A hoist's brake is closed by springs and opened by current. It has two steel discs on a turning shaft, lined on both sides. Design the lining.

- Each disc is 112 mm in diameter. The lining is fixed to it and rubs on a flat steel plate.
- The plates' bores are up to 48 mm. Guide sleeves stand just outside a 116 mm circle.
- The springs press all four linings in line with 1,700 N.
- The load puts 65 N m on the shaft. The brake must hold at least 1.5 times that, 98 N m.
- It stops the shaft from 170 rpm, several times in each lift, and runs dry.
- Fitters reset the brake's air gap from 0.7 to 0.4 mm as the linings wear.
- With four in each hoist, 12,000 are needed a year.

The torque has to come from 1,700 N on four faces, so friction and radius decide the lining. It is a flat ring of resin-bonded friction compound, hot-pressed from a weighed charge and bonded to its disc. At 12,000 a year a simple press tool serves well, and the ring comes out with no waste from its middle.

The outside follows the disc at 112 mm, 2 mm clear of the sleeves. The bore is 76 mm, which puts the mean radius at 47 mm. With friction of 0.35 the brake holds 1,700 × 4 × 0.047 × 0.35 = 112 N m, or 1.7 times the load. A lining that went in to 48 mm would have a mean radius of 40 mm and, by the same sum, hold only 95 N m.

The pressure is low: 1,700 N / 5,316 mm² = 0.32 MPa. Each reset of the gap takes up 0.3 mm over four linings, less than 0.1 mm from each, so 2 mm of thickness lasts for many.

The part in FreeCAD (millimetres):

```python
"""Brake lining."""

import FreeCAD as App
import Part
from FreeCAD import Vector

LINING_T = 2
BRAKE_LINING_BORE = 76
DISC_D = 112

outer = DISC_D
inner = BRAKE_LINING_BORE
length = LINING_T

lining = Part.makeCylinder(outer / 2, length)
bore = Part.makeCylinder(inner / 2, length + 2, Vector(0, 0, -1))

result = lining.cut(bore)
Part.show(result)
```
